The rod pulls a robot's counterbalance: oil on the rod's side of its piston loads it in tension with up to 64 kN, over a stroke of about 241 mm, many times an hour in three shifts. From the piston's front face, which the rod's shoulder meets, the piston has a 32 mm recess 20.5 mm deep and a 22 mm hole on through its floor; 345 mm the other way is the face of a rod eye with an M27 × 2 thread 33 mm deep. Between them the rod slides in a 40 mm guide with seal and wiper, and at its innermost the eye's face stops 58 mm outside the cylinder head. Oil must not leak past the joint with the piston, the outer end meets coolant, and 400 rods are made yearly.

The seal needs a hard, smooth, corrosion-proof surface, so the rod starts as ground and chromed 40 mm bar and only its ends are turned.

At the piston end, a 32 mm spigot 20 mm long centres the piston. It stops 0.5 mm short of the recess floor, so the shoulder seats first. An O-ring groove in the spigot seals the joint, and an M20 thread in its end takes one screw through the piston's floor.

The outer end has an M27 × 2 thread 26 mm long behind a relief groove 4 mm wide and 24 mm in diameter. The pull alone would load that groove with 64 kN / 452 mm² = 142 MPa; tightening the eye with 500 N m already puts about 250 MPa in it (estimate).

The eye must be tightened hard against the rod's shoulder, so two flats 36 mm apart take a spanner. They lie 6 to 26 mm from the shoulder. Since 58 mm always stays outside the head, they never reach the seal in service. In fitting, their square ends, 2 mm deep, could cut it if the outer end went through first. So the rod must go in from outside, spigot first, before it gets its O-ring and piston, with a tapered sleeve over the spigot to open the seal.

The model, in FreeCAD:

```python
"""Piston rod."""

import math
import FreeCAD as App
import Part
from FreeCAD import Vector

PITCH = 2.5  # ISO 261 coarse
POINT = 140
PLAY = 0.06
ROD_D = 40
ROD_L = 345
ROD_M = 20
ROD_SPIGOT_D, ROD_SPIGOT, EYE_M, EYE_THREAD, ROD_FLATS = 32, 20, 27, 30, (36, ROD_L - 26, ROD_L - 6)
ROD_GROOVE = (14, -12, -8.6)
ROD_RELIEF = (12, ROD_L, ROD_L + 4)
ROD_HOLE = 55


def turned(section):
    """Revolves a section of (radius, height) about the Z axis."""
    points = [Vector(r, 0, z) for r, z in section]
    face = Part.Face(Part.makePolygon(points + points[:1]))
    return face.revolve(Vector(0, 0, 0), Vector(0, 0, 1), 360)


spigot_r = (ROD_SPIGOT_D - PLAY / 2) / 2
groove_r, groove_z0, groove_z1 = ROD_GROOVE
relief_r, relief_z0, relief_z1 = ROD_RELIEF

rod = turned([
    (0, -ROD_SPIGOT),
    (spigot_r - 1, -ROD_SPIGOT),
    (spigot_r, -ROD_SPIGOT + 1),
    (spigot_r, groove_z0),
    (groove_r, groove_z0),
    (groove_r, groove_z1),
    (spigot_r, groove_z1),
    (spigot_r, 0),
    (ROD_D / 2 - 0.3, 0),
    (ROD_D / 2, 0.3),
    (ROD_D / 2, ROD_L - 4),
    (ROD_D / 2 - 1, ROD_L),
    (relief_r, relief_z0),
    (relief_r, relief_z1),
    (EYE_M / 2, relief_z1),
    (EYE_M / 2, ROD_L + EYE_THREAD - 1.5),
    (EYE_M / 2 - 1.5, ROD_L + EYE_THREAD),
    (0, ROD_L + EYE_THREAD),
])

# Spanner flats
across, flat_z0, flat_z1 = ROD_FLATS
for x in (across / 2, -across / 2 - ROD_D):
    rod = rod.cut(Part.makeBox(ROD_D, 2 * ROD_D, flat_z1 - flat_z0, Vector(x, -ROD_D, flat_z0)))

# Tapped hole in the spigot, with the deeper drill that goes before the tap
core_r = (ROD_M - PITCH) / 2
deep = ROD_HOLE + 2.5 * PITCH
tip = deep + core_r * math.tan(math.radians(90 - POINT / 2))
hole = turned([
    (0, -ROD_SPIGOT),
    (ROD_M / 2, -ROD_SPIGOT),
    (ROD_M / 2, -ROD_SPIGOT + ROD_HOLE),
    (core_r, -ROD_SPIGOT + ROD_HOLE),
    (core_r, -ROD_SPIGOT + deep),
    (0, -ROD_SPIGOT + tip),
])
rod = rod.cut(hole)

result = rod
Part.show(result)
```
